Between a robot's swinging arm and its reducer we need a part that centres the arm, passes the torque and gives a lip seal a track.

Take the arm's side face as zero, positive toward the reducer.

- Arm: 32 mm pilot bore, 4.5 mm deep.
- Reducer's output flange: face at 6 mm, 62.96 mm across.
- Reducer's fixed nose: at 30 mm.
- Seal: for an 80 mm shaft, from 20 to 30 mm, its lip at 27.2 mm and pointing toward the reducer, already in place when your part goes in.
- Eight M8 screws on radius 25 clamp arm to flange with 200 kN in all.
- Arm and flange each have a 6 mm H7 dowel hole on the same radius, midway between two screws; the flange's is 8 mm deep.

Peak torque is 420 N m, at up to 86 rpm to and fro. No pressing force may go through the reducer's bearings. The hall is dusty. Quantity: 600 a year.

The seal's lip wears soft metal, and dust makes it worse, so the ring is 420 stainless: turned, induction hardened on the track, then ground.

It is a cup. A 6 mm floor fills the space between arm and flange, a 4 mm spigot centres the arm, and an 80 mm wall runs back over the flange. The wall ends at 29.5 mm, 0.5 mm short of the fixed nose. A taper at that end opens the lip as the ring slides in.

Friction carries the torque: 200 kN × 0.12 × 0.025 m = 600 N m, against 420. A dowel backs it up, 20 mm long and ground to h6, since the usual m6 could stick in the H7 holes. To keep pressing forces out of the reducer, the dowel is tight only here, in a hole of 5.97 mm in the floor, and is pressed in on the bench. It then slides 7 mm into arm and flange.

Bore and dowel go onto the flange together, so the bore is 63.1 mm. That gives 0.14 mm of play to absorb the error in their distance.

CAD program (CadQuery, mm):

```python
"""Seal ring. Lies between the reducer's flange and the arm; the seal's lip runs on it.

z = 0 is the arm's middle plane, so the arm's side face lies at z = 25; +z points toward the reducer.
"""

import math
import cadquery as cq

CLEARANCE = {3: 3.4, 4: 4.5, 5: 5.5, 6: 6.6, 8: 9}
OUT_FACE = 31
OUT_D = 63
HUB_SCREW_R = 25
HUB_SCREWS = 8
HUB_DOWEL_D = 6
SEAL_D = 80
RING_END, RING_SPIGOT_D, RING_SPIGOT_L, RING_LEAD = 54.5, 32, 4, 1.5
HUB_DOWEL_PRESS = 0.03
RING_BORE = OUT_D + 0.1  # so that bore and dowel go onto the flange together by hand
ARM_W = 50


def polar(radius, degrees):
    return radius * math.cos(math.radians(degrees)), radius * math.sin(math.radians(degrees))


def circle_of(radius, count, start=0):
    return [polar(radius, start + 360 * k / count) for k in range(count)]


HUB_HOLES = circle_of(HUB_SCREW_R, HUB_SCREWS)
HUB_DOWEL = polar(HUB_SCREW_R, 180 + 180 / HUB_SCREWS)
RING_DOWEL_HOLE_D = HUB_DOWEL_D - HUB_DOWEL_PRESS


def ring_outside():
    """The seal ring's outline from its spigot to the lead-in for the seal's lip."""
    face, spigot, r = ARM_W / 2, RING_SPIGOT_D / 2 - 0.02, SEAL_D / 2
    return [
        (spigot - 0.5, face - RING_SPIGOT_L),
        (spigot, face - RING_SPIGOT_L + 0.5),
        (spigot, face),
        (r - 1, face),
        (r, face + 1),
        (r, RING_END - RING_LEAD),
        (r - RING_LEAD / 2, RING_END),
    ]


ring = (
    cq.Workplane("XZ")
    .polyline([
        (0, ARM_W / 2 - RING_SPIGOT_L),
        *ring_outside(),
        (RING_BORE / 2 + 0.5, RING_END),
        (RING_BORE / 2, RING_END - 0.5),
        (RING_BORE / 2, OUT_FACE),
        (0, OUT_FACE),
    ])
    .close()
    .revolve(360, (0, 0), (0, 1))
)
screw_holes = cq.Workplane("XY").pushPoints(HUB_HOLES).circle(CLEARANCE[8] / 2).extrude(OUT_FACE)
dowel_hole = cq.Workplane("XY").pushPoints([HUB_DOWEL]).circle(RING_DOWEL_HOLE_D / 2).extrude(OUT_FACE)

result = ring.cut(screw_holes).cut(dowel_hole)
```
